A valve tube, 12.6 mm across, has a collar of 24 mm diameter that lies flush in the top of an aluminium block over an O-ring, and this part holds the collar down against 10 bar acting on a 22.2 mm circle, which is 387 N. The block has four M3 threads on 23 x 23 mm round the tube. A solenoid's steel frame, 26 mm wide and reaching about 18 mm to either side of the axis, must lie flat on top, over the screws; the place is indoors but may be splashed, and 3,000 are needed each year.

A flat plate does the whole job, so it is laser-cut from 3 mm DC01 steel, countersunk and zinc plated against splashes.

The solenoid frame reaches over all four screws, so no head may stand proud. Countersinks of 6.8 mm at 90° go 1.7 mm deep and leave 1.3 mm of straight hole below, which sets the thickness more than strength does. For strength, each screw takes 97 N at 4.3 mm from the collar's edge. Across a corner section 21 mm wide and 3 mm thick that is 13 MPa.

The plate is 32 mm square, which leaves 4.5 mm from the screw centres to the edge. Its centre hole is 13.1 mm, 0.25 mm clear of the tube all round, so the block's recess locates the tube and the plate only presses on it. Two shallow notches mark each of two opposite edges.

The model, in build123d:

```python
"""Tube retainer."""

from build123d import *

CLEAR = {3: 3.4, 4: 4.5}
FLANGE_SCREWS = (23, 23)
FLANGE_W = 32
TUBE_D = 12.6
RETAINER_T, RETAINER_R, NOTCH_PITCH, NOTCH_R, NOTCH_DEPTH, COUNTERSINK = 3, 1, 11, 1, 0.5, 6.8


def corners(size):
    return [(sx * size[0] / 2, sy * size[1] / 2) for sx, sy in ((-1, -1), (-1, 1), (1, 1), (1, -1))]


with BuildPart() as retainer:
    with BuildSketch():
        RectangleRounded(FLANGE_W, FLANGE_W, RETAINER_R)
        with GridLocations(NOTCH_PITCH, FLANGE_W + 2 * (NOTCH_R - NOTCH_DEPTH), 2, 2):
            Circle(NOTCH_R, mode=Mode.SUBTRACT)
        Circle(TUBE_D / 2 + 0.25, mode=Mode.SUBTRACT)
    extrude(amount=RETAINER_T)
    with Locations((0, 0, RETAINER_T)), Locations(corners(FLANGE_SCREWS)):
        CounterSinkHole(CLEAR[3] / 2, COUNTERSINK / 2, counter_sink_angle=90)

result = retainer.part
```
